Four legs carry a robot arm between two mild steel plates, to which they are welded.

- The plates are 350 mm apart. The upper one is 400 mm square, and a leg stands flush in each of its corners. The lower one has a 13.5 mm hole under the middle of each leg, which vents the tube while it is welded.
- A lid, 280 × 230 mm, closes a hole in the middle of the upper plate from below. It is taken out sideways between the legs, along its 280 mm side.
- Stiffness: when the robot's turning drive gives its peak of 690 N·m about the vertical axis, the legs may let the tool, 1,440 mm from that axis, move by 0.2 mm at most.
- Strength: 3.1 kN·m about the same axis, in a crash into the end stop.
- 800 legs a year.

Stiffness decides the section. I take square tube of 80 × 4 mm in S235, whose centre then lies 226 mm from the turning axis. The peak torque puts 690 / (4 × 0.226) = 760 N sideways on each leg. Held at both ends over 350 mm, it gives 0.017 mm in bending and shear together, which is 0.11 mm at the tool. Tube of 50 × 4 mm has less than a quarter of the bending stiffness and would give about 0.3 mm.

A thicker leg would block the lid. The inner faces of 80 mm legs lie 120 mm from the middle, and the lid's half width is 115 mm, so it passes with 5 mm on each side.

In the crash, each leg takes 3.4 kN sideways, which bends it to about 30 MPa.

The leg is a plain length sawn from stock, with square ends to weld on.

The model, in build123d:

```python
"""Leg."""

import math
from collections import namedtuple
from build123d import *

LEAD = 0.6  # lead-in chamfer
PITCH = {3: 0.5, 4: 0.7, 5: 0.8, 6: 1, 8: 1.25, 10: 1.5, 12: 1.75, 32: 1.5}
TAP_DRILL = {3: 2.5, 4: 3.3, 5: 4.2, 6: 5, 8: 6.8, 10: 8.5, 12: 10.2, 32: 30.5}
LEG, LEG_WALL, LEG_LENGTH = 80, 4, 350
GLAND_THREAD = 32


def corners(x, y):
    return [(x, y), (-x, y), (-x, -y), (x, -y)]


def oblong(width, height, radius, x=0, y=0):
    return [(x + u, y + v, radius) for u, v in corners(width / 2, height / 2)]


def rounded(outline):
    """A wire through corners (u, v) or (u, v, radius)."""
    points, spans = [Vector(*c[:2]) for c in outline], []
    for k, (p, c) in enumerate(zip(points, outline)):
        a, b = (points[k - 1] - p).normalized(), (points[(k + 1) % len(points)] - p).normalized()
        radius, half = c[2] if len(c) > 2 else 0, math.radians(a.get_angle(b)) / 2
        reach = radius / math.tan(half)
        spans.append((p + a * reach, p + (a + b).normalized() * (radius / math.sin(half) - radius), p + b * reach) if radius else (p,))
    edges = []
    for span, after in zip(spans, spans[1:] + spans[:1]):
        if len(span) == 3:
            edges.append(Edge.make_three_point_arc(*span))
        edges.append(Edge.make_line(span[-1], after[0]))
    return Wire(edges)


def section(outline, plane=Plane.XY):
    face = Face(rounded(outline))
    return plane * (face if face.normal_at().Z > 0 else -face)


def turned(profile, plane=Plane.XY, mode=Mode.ADD):
    """Revolves a profile of (radius, height) or (radius, height, fillet) about the plane's normal."""
    revolve(section(profile, Plane(plane.origin, plane.x_dir, -plane.y_dir)), Axis(plane.origin, plane.z_dir), mode=mode)


def prism(outline, low, high, plane=Plane.XY, mode=Mode.ADD):
    extrude(section(outline, plane.offset(low)), high - low, dir=plane.z_dir, mode=mode)


Facing = namedtuple("Facing", "note plane size band high island", defaults=(0, 7, 0))  # size: a diameter, or (length, width); band: only so much of its rim is metal
Bore = namedtuple("Bore", "note plane d depth cored floor lead", defaults=(0, None, LEAD))  # cored: as cast; floor: the floor's inner diameter, None if it has none
Holes = namedtuple("Holes", "note plane points d depth kind above", defaults=("drill", 0))  # drill, flat, ream, ream out (to the drill's point), tap, or tap through
Notches = namedtuple("Notches", "note plane points width high")  # open toward the rim
CORNER = 9.525  # what the largest end mill leaves
POINT = 0.3  # of a 118 degree drill, in diameters


def tap_drill_depth(cut):
    return cut.depth + (3 if cut.kind == "tap" else 2) * PITCH[cut.d]


def holes(cut):
    d, deep = cut.d, cut.depth
    if cut.kind.startswith("tap"):
        core, end = TAP_DRILL[d], tap_drill_depth(cut)
        profile = [(d / 2, -deep), (core / 2, -deep), (core / 2, -end), (0, -end - POINT * core * (d < GLAND_THREAD))]
    elif cut.kind == "ream":
        profile = [(d / 2, -deep), (d / 2 - 0.1, -deep), (d / 2 - 0.1, -deep - 1), (0, -deep - 1 - POINT * (d - 0.2))]
    elif cut.kind == "ream out":
        profile = [(d / 2, -deep), (d / 2 - 0.1, -deep), (0, -deep - POINT * (d - 0.2))]
    else:
        profile = [(d / 2, -deep), (0, -deep - POINT * d * (cut.kind == "drill"))]
    with BuildPart() as tool:
        turned([(0, cut.above + 0.5), (d / 2, cut.above + 0.5), *profile])
    with Locations(cut.plane):
        with Locations(*cut.points):
            add(tool.part, mode=Mode.SUBTRACT)


def machine(cuts):
    """Takes the features out of the piece that is being built."""
    for cut in cuts:
        if isinstance(cut, Holes):
            holes(cut)
        elif isinstance(cut, Facing) and isinstance(cut.size, tuple):
            prism(oblong(*cut.size, CORNER), 0, cut.high, cut.plane, Mode.SUBTRACT)
        elif isinstance(cut, Facing):
            turned([(cut.island / 2, 0), (cut.size / 2, 0), (cut.size / 2, cut.high), (cut.island / 2, cut.high)], cut.plane, Mode.SUBTRACT)
        elif isinstance(cut, Bore):
            r = cut.d / 2
            mouth_edge = [(r + cut.lead, 0.01), (r + cut.lead, 0), (r, -cut.lead)] if cut.lead else [(r, 0.01)]
            turned([(0, 0.01), *mouth_edge, (r, -cut.depth), (0, -cut.depth)], cut.plane, Mode.SUBTRACT)
        elif isinstance(cut, Notches):
            with BuildSketch(cut.plane) as slots:
                for x, y in cut.points:
                    SlotCenterPoint((1.1 * x, 1.1 * y), (x, y), cut.width)
            extrude(slots.sketch, cut.high, dir=cut.plane.z_dir, mode=Mode.SUBTRACT)
        else:
            turned([(cut.inner / 2, -cut.depth), (cut.outer / 2, -cut.depth), (cut.outer / 2, -cut.depth - cut.width), (cut.inner / 2, -cut.depth - cut.width)], cut.plane, Mode.SUBTRACT)


size = LEG
wall = LEG_WALL
length = LEG_LENGTH
vents = ()

with BuildPart() as tube:
    with BuildSketch():
        RectangleRounded(size, size, 2 * wall)
        RectangleRounded(size - 2 * wall, size - 2 * wall, wall, mode=Mode.SUBTRACT)
    extrude(amount=length)
    machine(vents)

result = tube.part
```
